Each running wheel of an overhead carriage turns on a fixed, overhung pin. Design the pin.

Distances run from the wheel's free face:
- two 6207 bearings (bore 35, corner 1.1 mm) at 0 to 17 and 33 to 50 mm, with a spacer between them; their inner rings are clamped together from the free end;
- inner carriage plate from 70 to 90 mm, bored 45;
- outer carriage plate from 165 to 185 mm, bored 35, with a 1 mm chamfer on the side toward the wheel.

The pin goes in from the wheel's side and is drawn tight against the outer plate. At both ends a 4 mm washer with an M12 × 30 screw does the clamping.

The wheel carries up to 19 kN at its middle, 25 mm from the free face. The pin doesn't turn, so the load always bends it the same way, but it comes and goes with every swing of the arm. Outdoors, 40 a year.

The pin is a cantilever, so the thick part has to run through the inner plate. I turn three steps: 35 mm for the bearings, 44.9 from 50 to 165 mm, and 34.9 in the outer plate. One shoulder stops the bearings, the other stops the pin. Both ends stay 0.5 mm short, so the washers clamp the rings and the plate, not the pin.

The weakest place is the bearing shoulder: 19 kN × 25 mm on 35 mm diameter gives 113 MPa. At the inner plate's face it is 19 kN × 45 mm on 44.9, or 96 MPa. A load that comes and goes at a shoulder calls for a tough steel and no sharp corner, hence quenched and tempered 42CrMo4 with 0.8 mm fillets. These stay clear of the bearing's 1.1 mm corner and the plate's chamfer.

In the plates 0.1 mm of play lets the pin slide in. Both ends are tapped M12, and zinc keeps off rust.

The part in CadQuery (millimetres):

```python
"""Wheel pin, along z. z counts from the carriage's middle: the wheel's free face is at z = 535, and the plates lie toward +z."""

import cadquery as cq

WHEEL_IN = 535
WHEEL_OUT = 585
WHEEL_PLATES, PIN_D, PIN_SHANK, PIN_PLAY, PIN_FILLET = (605, 700), 35, 45, 0.1, 0.8
PIN_END = WHEEL_PLATES[1] + 20
LEAD = 1

# M12x30 screws in both ends
SCREW_D, PITCH, DRILL = 12, 1.75, 10.3
SCREW_LENGTH, GRIP = 30, 4.5
THREAD_DEPTH = SCREW_LENGTH - GRIP + 2 * PITCH
DRILLED = THREAD_DEPTH + 2 * PITCH


def tapped_hole():
    """A tapped hole with its mouth at z = 0, going down."""
    return (
        cq.Workplane("XZ")
        .polyline([
            (0, 0),
            (SCREW_D / 2, 0),
            (SCREW_D / 2, -THREAD_DEPTH),
            (DRILL / 2, -THREAD_DEPTH),
            (DRILL / 2, -DRILLED),
            (0, -DRILLED - 0.3 * DRILL),
        ])
        .close()
        .revolve(360, (0, 0, 0), (0, 1, 0))
    )


# Outer corners have a lead-in
wheel_seat = (
    cq.Workplane("XY", origin=(0, 0, WHEEL_IN + 0.5))
    .circle(PIN_D / 2)
    .extrude(WHEEL_OUT - WHEEL_IN - 0.5)
    .faces("<Z").edges().chamfer(LEAD)
)
shank = (
    cq.Workplane("XY", origin=(0, 0, WHEEL_OUT))
    .circle((PIN_SHANK - PIN_PLAY) / 2)
    .extrude(WHEEL_PLATES[1] - WHEEL_OUT)
    .faces("<Z or >Z").edges().chamfer(LEAD)
)
plate_end = (
    cq.Workplane("XY", origin=(0, 0, WHEEL_PLATES[1]))
    .circle((PIN_D - PIN_PLAY) / 2)
    .extrude(PIN_END - 0.5 - WHEEL_PLATES[1])
    .faces(">Z").edges().chamfer(LEAD)
)

pin = (
    shank.union(wheel_seat)
    .union(plate_end)
    .edges("%CIRCLE")
    .filter(lambda e: round(e.Center().z, 3) in (WHEEL_OUT, WHEEL_PLATES[1]) and e.radius() < PIN_D / 2 + 1)
    .fillet(PIN_FILLET)
)

wheel_screw = tapped_hole().rotate((0, 0, 0), (1, 0, 0), 180).translate((0, 0, WHEEL_IN + 0.5))
pin_screw = tapped_hole().translate((0, 0, PIN_END - 0.5))

result = pin.cut(wheel_screw).cut(pin_screw)
```
